A backhoe's bucket is curled by a cylinder through a four-bar linkage. Two equal links, one on each side of the dipper arm, guide the cylinder's end. This is one of them.

- It joins two parallel pins 265 mm apart.
- Each pin turns in a steel bush, 40 mm outside and 21 mm long, which this part holds.
- Force on the pair, along the line between the pins: 32 kN pulling with the bucket curled, 21 kN pushing with it open.
- Other plates of the linkage move in the same plane. A radius of 80 mm round each pin is free.
- Works in soil, and is hit by stones.
- Number needed: 2,000 a year.

A link loaded only along its length can be a plain strip. I use 10 mm S355, laser-cut to 331 x 62 mm with 6 mm corners. It has two 40.4 mm holes 265 mm apart, and the bushes are welded into them with 0.4 mm of play.

The eye is the weakest place. Beside the hole 21.6 mm of width is left, so one link's half of the pull gives 16,000 / 216 = 74 MPa, even if the bush carries nothing. The strip between the eyes sees 26 MPa. In the pushing direction it would buckle at about 150 kN, and it gets 10.

The stress would allow a thinner plate, but this one hangs beside the arm among stones, and sideways knocks bend thin strip. The ends reach 33 mm past the pins' centres. Even the corners stay within 46 mm, well inside the free radius.

The model, in CadQuery:

```python
"""Guide link."""

import cadquery as cq

PLATE = 10
SEAT_FIT = 0.4  # a welded bush in its cut hole
PIN_BUSH = (40, 21)
GUIDE_L = 265
LINK_W = 62
LINK_END = 33

length = GUIDE_L
bore = PIN_BUSH[0] + SEAT_FIT

result = (
    cq.Workplane("XY")
    .center(length / 2, 0)
    .rect(length + 2 * LINK_END, LINK_W)
    .extrude(PLATE)
    .edges("|Z")
    .fillet(6)
    .faces(">Z")
    .workplane(origin=(0, 0, PLATE))
    .pushPoints([(0, 0), (length, 0)])
    .hole(bore)
)
```
